We need the front half of the pressure housing for a small air-driven rotary actuator, 20,000 a year; it bolts to the customer's plate and carries the output bearing. From the mounting face it has a 12 mm h9 pilot 4 mm high and six M3 threads on a 29 mm circle, with 5 mm for the customer and the rest for screws from the rear; behind the face, the 23 mm chamber with 2 mm corners has its floor at 2.4 mm, and the 34 mm rear half meets it at 10 mm with a 24.98 mm spigot that enters 2.5 mm. Outward from the floor sit a seal collar 8.44 mm across in a 1.4 mm length, a 6 × 1.2 mm O-ring on a 6.1 mm shaft, a 0.3 mm back-up ring and a 5 × 8 × 2 mm bearing loaded to 100 N, while a 3.85 mm peg enters the floor by 1.4 mm, 7.7 mm from the axis; proof pressure is 1.05 MPa.

The bolt circle settles the layout: only 1.5 mm lies between the chamber and the M3 threads, too little for an O-ring groove. A 25 mm recess, 2.5 mm deep, takes the spigot instead, and its fine-turned floor closes metal on metal. That alone won't hold air, so anaerobic flange sealant fills the fit round the spigot.

The part is turned from 6061-T6 bar. Chamber, seal bore and bearing seat are cut in one chucking, so the shaft runs true to the wall that its blade wipes. The 8.2 mm seal bore squeezes the collar by 0.12 mm and the O-ring by 0.15 mm. The bearing goes in from the chamber side against a lip with a 5.4 mm hole, so the load can't push it out through the pilot.

The six threads run right through and serve both the customer's screws and ours. The peg's pocket is 4 mm wide and 1.6 mm deep, which leaves 0.8 mm of metal under the mounting face.

The model, in FreeCAD:

```python
"""Front body. Origin on the mounting face."""

import math

import FreeCAD as App
import Part
from FreeCAD import Vector

BODY_D, BODY_L, SEAM = 34, 20, 10
PILOT_D, PILOT_H = 11.98, 4  # pilot boss 12 h9
BOLT_R = 14.5
EDGE, LEAD_IN, SEAM_EDGE = 0.5, 0.3, 0.15
STEP_D = 25
STEP_H = 2.5
STEP_LEAD, STEP_TAPER, BORE_EASE = 0.4, 0.1, 0.05  # lead-ins; a deeper one in the chamber's bore would let air past the blade's edge
CAVITY_D = 23
CAVITY_CORNER = 2
FRONT_WALL = 2.4
M3 = 3
SEAL_BORE = 8.2
GLAND_L = 1.4
MOUTH_W, MOUTH_L = 0.2, 0.35  # cone at the seal bore's mouth: lead-in for the O-ring, seat for the collar
FRONT_COLLAR = 1.4
BACKUP_T = 0.3
BEARING_D = 8
BEARING_W = 2
BEARING_PRESS = 0.01
RELIEF_D, RELIEF_L, LIP_D = 7, 0.15, 5.4
BEARING_SEAT_R = (BEARING_D - BEARING_PRESS) / 2
FRONT_SEAT = FRONT_COLLAR + GLAND_L + BACKUP_T
PEG_R = 7.7
POCKET_D = 4
POCKET_DEPTH = 1.6


def section(points):
    """Half a section, as (radius, z), to revolve about Z."""
    corners = [Vector(r, 0, z) for r, z in points]
    return Part.Face(Part.makePolygon(corners + corners[:1]))


def half_inside(mouth, floor, seat, end):
    """Cavity, seal bore, bearing seat and lip of a body half, from the split outward."""
    way = 1 if floor > mouth else -1
    seat_r, shoulder = BEARING_SEAT_R, floor + way * (seat + BEARING_W)
    return [(CAVITY_D / 2 + BORE_EASE, mouth), (CAVITY_D / 2, mouth + way * LEAD_IN), (CAVITY_D / 2, floor),
            (SEAL_BORE / 2 + MOUTH_W, floor), (SEAL_BORE / 2, floor + way * MOUTH_L),
            (SEAL_BORE / 2, floor + way * seat), (seat_r, floor + way * (seat + LEAD_IN)),
            (seat_r, shoulder), (RELIEF_D / 2, shoulder), (RELIEF_D / 2, shoulder + way * RELIEF_L),
            (LIP_D / 2, shoulder + way * RELIEF_L), (LIP_D / 2, end)]


R = BODY_D / 2
FRONT_INSIDE = [(STEP_D / 2 + STEP_TAPER, -SEAM), (STEP_D / 2, STEP_LEAD - SEAM), (STEP_D / 2, STEP_H - SEAM),
                *half_inside(STEP_H - SEAM, -FRONT_WALL, FRONT_SEAT, PILOT_H)]
FRONT_FACE = [(PILOT_D / 2 - LEAD_IN, PILOT_H), (PILOT_D / 2, PILOT_H - LEAD_IN), (PILOT_D / 2, 0), (R - EDGE, 0), (R, -EDGE)]
FRONT_RIM = [(R, SEAM_EDGE - SEAM), (R - SEAM_EDGE, -SEAM)]
Z = Vector(0, 0, 1)


def peg_pocket(floor, way):
    """Half the pocket for a peg of the stopper. Its lead-in runs on through the cavity's corner."""
    r = PEG_R + POCKET_D / 2
    return section([(x, floor + way * depth) for x, depth in (
        (PEG_R, -LEAD_IN), (r + 2 * LEAD_IN, -LEAD_IN), (r, LEAD_IN), (r, POCKET_DEPTH), (PEG_R, POCKET_DEPTH))])


part = section(FRONT_INSIDE + FRONT_FACE + FRONT_RIM).revolve(Vector(0, 0, 0), Z, 360)
cavity_corner = [e for e in part.Edges if isinstance(e.Curve, Part.Circle)
                 and abs(e.Curve.Radius - CAVITY_D / 2) < 1e-4
                 and abs(e.Curve.Center.z + FRONT_WALL) < 1e-4]
part = part.makeFillet(CAVITY_CORNER, cavity_corner)

for i in range(6):
    angle = math.radians(60 * i)
    x, y = BOLT_R * math.cos(angle), BOLT_R * math.sin(angle)
    part = part.cut(Part.makeCylinder(M3 / 2, 2 * BODY_L, Vector(x, y, -BODY_L)))
    part = part.cut(Part.makeCone(M3 / 2, M3 / 2 + LEAD_IN, LEAD_IN, Vector(x, y, -LEAD_IN)))

part = part.cut(peg_pocket(-FRONT_WALL, 1).revolve(Vector(PEG_R, 0, 0), Z, 360))

result = part
Part.show(result)
```
